Between the shoulder and elbow of a robot arm, one straight member carries all the load and hides the wiring. It ends in two metal collars.

Measured along its axis from the shoulder collar's face:
- the shoulder collar's socket is Ø79.5, from a stop at −11 mm to its mouth at 20 mm
- the elbow collar's socket is Ø79.5, from its mouth at 181 mm to a stop at 212 mm
- two Ø4 pins pass radially through each collar, at 0° and 180°, at −5 mm and 206 mm
- the collars have Ø72 bores; a bundle of six wires needs at least 30 mm clear

Peak loads are 204 N·m in bending and, with the arm upright, 204 N·m in twist. The member is wiped down often and sees polishing dust. We need 500 a year.

A straight hollow member with equal ends is a piece of tube, and it needs no tooling at 500 a year. Drawn 6061-T6, Ø80 with a 4 mm wall, fits the sockets after a light cut and continues the collars' Ø72 bore.

It is sawn and faced to 223 mm, from stop to stop. Drawn tube isn't true enough for an even glue film, so each end is turned to Ø79.4 over the socket's 31 mm. That leaves 0.05 mm all round for epoxy.

The turned end is the weakest section, with a modulus of 15,900 mm³. At 204 N·m it bends at 13 MPa. In twist the glue carries 204,000 / (7,730 mm² × 39.7 mm) = 0.7 MPa, which is low for structural epoxy. The reamed Ø4 pin holes add a second hold should the glue fail.

Anodising, 15 µm thick, resists wiping and dust. It is done before the ends are turned and the pin holes reamed, so that both are bare metal: epoxy grips a sealed anodised surface poorly, and the layer would close the Ø4 holes by about 0.015 mm.

CAD program (build123d, mm):

```python
"""Upper arm."""

from collections import namedtuple
from types import SimpleNamespace as Sizes
from build123d import *

UPPER_ARM = 360
BOND = 0.1  # room for structural epoxy, on the diameter
LEAD_IN = 0.5
GAP = 0.5  # between two links that turn
PITCH = {2: 0.4, 2.5: 0.45, 3: 0.5, 4: 0.7, 6: 1, 8: 1.25, 10: 1.5}
BAND_WALL, BAND_STRETCH = 1.5, 1.5
TIP_GAP = 1
WAVE_H = 1
LARGE = Sizes(
    name="Large", od=116, neck=114, branch=113, blend=5, end=-70, reach=79.5, lip=14, seam=50, slant=9, top=73, edge=7, dish=90,
    pillar_r=49.5, pillar_angle=0,
    spigot=100, way=88, radial_m=4, radial_l=12, dowel_angle=90, collar=104, seal=(104, 111, 5), recess=60, tube_seat=5,  # interface
    gear=110, ratio=100, gear_pcd=102, out_pcd=77, screws=12, m=4, gear_screw=35, out_screw=25, out_web=6.5,  # strain wave gear, size 25
    gear_face=-64, spline=85, spline_w=10, teeth=63.5, race=88, race_foot=88, race_z=-52, brim=3, diaphragm=88, cam_bore=32,
    wall_top=-21, shaft_seal=(35, 47, 5), bearing=(30, 42, 7), shaft_bore=22, tube_bearing=(20, 27, 4), tube_bore=16,
    motor=85, stack=18, coil=5.5, rim=2.2, air=63, rotor_bore=51, motor_room=92, ledge=11, plate=108, plate_t=10,
    pin_r=43, star_seat=35, clutch=45, star_teeth=3, tooth_root=10, ring=(50, 65), track_r=28.75, rib_angle=60, bus_angle=-25, bus_r=45)
SMALL = Sizes(
    name="Small", od=78, neck=77, branch=75, blend=4, end=-56, reach=57, lip=10, seam=36, slant=9, top=55, edge=6, dish=54,
    pillar_r=31.5, pillar_angle=60,
    spigot=64, way=52, radial_m=3, radial_l=10, dowel_angle=102, collar=66, seal=(66, 73, 4), recess=30, tube_seat=3.5,  # interface
    gear=72, ratio=120, gear_pcd=66, out_pcd=54, screws=8, m=3, gear_screw=20, out_screw=16, out_web=5.5,  # strain wave gear, size 17
    gear_face=-54.5, spline=60, spline_w=6.5, teeth=43.2, race=53, race_foot=59, race_z=-40, brim=3, diaphragm=60, cam_bore=18,
    wall_top=-23.5, shaft_seal=(20, 26, 3), bearing=(17, 26, 5), shaft_bore=13, tube_bearing=(12, 18, 4), tube_bore=9,
    motor=50, stack=8, coil=4, rim=1.6, air=35, rotor_bore=26, motor_room=57, ledge=-5, plate=71, plate_t=8,
    pin_r=26.5, star_seat=20, clutch=28, star_teeth=2, tooth_root=7, ring=(20, 34.5), track_r=13.5, rib_angle=90, bus_angle=0, bus_r=29.5)
LARGE.clip = Sizes(t=1.5, groove=33, slot=1.6, lug=5.6, back=3.9, hole=2.5, wide=5, gap=5)  # DIN 471
SMALL.clip = Sizes(t=1.2, groove=19, slot=1.3, lug=4, back=2.6, hole=2, wide=4, gap=3.6)  # DIN 471
for s in (LARGE, SMALL):
    s.face = s.end - GAP  # the next link's lip bears here
    s.lip_od = s.branch - 2 * BAND_WALL
    s.band_bore = s.lip_od - BAND_STRETCH
    s.spigot_l = s.lip - TIP_GAP
    s.span = s.reach - s.face  # from axis to axis of two joints that are plugged together
    s.stack_z = s.wall_top + 1 + s.coil
    s.deck = s.ledge + s.plate_t  # top of the bearing plate
    s.mouth = s.plate + 0.6  # guides the plate, and with it the rotor, before the magnets reach the stator
    s.front_z = s.gear_face - s.bearing[2]  # front bearing, and the shaft's end
    s.tube_z = s.front_z - WAVE_H - s.tube_seat  # the cable tube's head bears here
    s.out_z = s.gear_face - s.out_web  # the heads of the output flange's screws bear here
ARM_TUBE = 80
ARM_FLARE = 20
ARM_WALL = 4
ARM_SOCKET = 79.5
ARM_SUNK = 11
ARM_PIN = 4
ARM_LENGTH = UPPER_ARM - 2 * LARGE.reach
DOWN = (Align.CENTER, Align.CENTER, Align.MAX)
FLIP = Rot(180, 0, 0)
Bore = namedtuple("Bore", "place d depth kind head pitch", defaults=("drill", 0, 0))


def polar(r, angle, z=0):
    return Rot(0, 0, angle) * Pos(r, 0, z)


def circle_of(r, count, z=0, start=0, turn=Location()):
    return [polar(r, start + 360 * k / count, z) * turn for k in range(count)]


def section(corners):
    """Half section about z. A corner is (diameter, z); a third number chamfers it, or rounds it if negative."""
    with BuildSketch(Plane.XZ) as sketch:
        with BuildLine():
            Polyline([(c[0] / 2, c[1]) for c in corners], close=True)
        make_face()
        for d, z, size in (c for c in corners if len(c) == 3):
            corner = sketch.vertices().sort_by_distance((d / 2, z))[0]
            chamfer(corner, size) if size > 0 else fillet(corner, -size)
    return sketch.sketch


def pitch_of(hole):
    return hole.pitch or PITCH[hole.d]


def drill(holes):
    for hole in holes:
        with Locations(hole.place):
            Cylinder(hole.d / 2, hole.depth, align=DOWN, mode=Mode.SUBTRACT)
            if hole.kind == "tap":  # the core hole goes three pitches further
                Cylinder((hole.d - pitch_of(hole)) / 2, hole.depth + 3 * pitch_of(hole), align=DOWN, mode=Mode.SUBTRACT)
            if hole.kind == "sink":
                Cone(1, hole.head / 2, hole.head / 2 - 1, rotation=(0, 0, 30), align=DOWN, mode=Mode.SUBTRACT)


def turned(corners, holes=()):
    with BuildPart() as piece:
        revolve(section(corners), Axis.Z)
        drill(holes)
    return piece.part


LARGE.sockets = {"J1": (21, 255, 90), "J2": (26, 335, 90), "J3": (30, 180, 90), "J4": (24, 84, 90), "J6": (37, 221, 90)}
SMALL.sockets = {"J1": (16, 240, 90), "J2": (16, 305, 90), "J3": (17, 172, 90), "J4": (12, 105, 90), "J5": (12, 15, 90), "J6": (23.25, 208, 90)}
LARGE.bus_pins = ["+48V", "+48V", "CANH", "GND", "GND", "CANL"]
SMALL.bus_pins = ["+48V", "CANH", "GND", "CANL"]
COLLAR_PLACES = [Location(), Pos(0, 0, ARM_LENGTH) * FLIP]


def arm_pin_places(r):
    return circle_of(r, 2, -ARM_PIN - 1, 0, Rot(0, 90, 0))


def arm_seat(z, way):
    """The tube's turned end, from its face to the collar's mouth"""
    return [(ARM_SOCKET - BOND, z - way * ARM_SUNK, LEAD_IN), (ARM_SOCKET - BOND, z + way * ARM_FLARE), (ARM_TUBE, z + way * (ARM_FLARE + 0.3))]


ARM_HOLES = [Bore(end * p, ARM_PIN, ARM_WALL + 1.5, "ream") for end in COLLAR_PLACES for p in arm_pin_places(ARM_TUBE / 2)]
LARGE.gear_name = "strain wave reducer size 25, 100:1, hat type with crossed roller bearing and keyed cam, 87 N m"
SMALL.gear_name = "strain wave reducer size 17, 120:1, hat type with keyed cam, 24 N m, on a slim crossed roller bearing made to order"
LARGE.motor_name = "frameless torque motor 85 x 18, bore 51, 1.9 N m, 48 V"
SMALL.motor_name = "frameless torque motor 50 x 8, bore 26, 0.25 N m, 48 V, without Hall sensors"
LARGE.grams = Sizes(flexspline=110, spline=180, cam=150, inner=440, outer=480, stator=299, winding=60, rotor=155, bearing=26, tube_bearing=6, ring=10, seal=8, wave=2.5, lining=0.5, shim=2.5, clip=4, liner=3.8)
SMALL.grams = Sizes(flexspline=45, spline=65, cam=55, inner=110, outer=120, stator=40, winding=20, rotor=33, bearing=8, tube_bearing=3, ring=4.5, seal=3, wave=0.6, lining=0.3, shim=1.2, clip=1.3, liner=1.6)
LARGE.wave, SMALL.wave = Sizes(t=0.5, free=2.4, force=120), Sizes(t=0.25, free=1.7, force=31)
LARGE.poles, SMALL.poles = 64, 32
LARGE.phase_wire, SMALL.phase_wire = ("AWG16 PTFE", 9), ("AWG22 PTFE", 3.4)
LARGE.tails, SMALL.tails = {"J1": 41, "J2": 42}, {"J1": 37, "J2": 37}  # from each bus plug to its tie
LARGE.lead_lengths, SMALL.lead_lengths = (16, 70, 31, 45), (15, 65, 28, 34)  # motor, before and behind its dab of silicone; brake; encoders

bore = ARM_TUBE - 2 * ARM_WALL

result = turned([(bore, -ARM_SUNK), *arm_seat(0, 1), *arm_seat(ARM_LENGTH, -1)[::-1], (bore, ARM_LENGTH + ARM_SUNK)], ARM_HOLES)
```
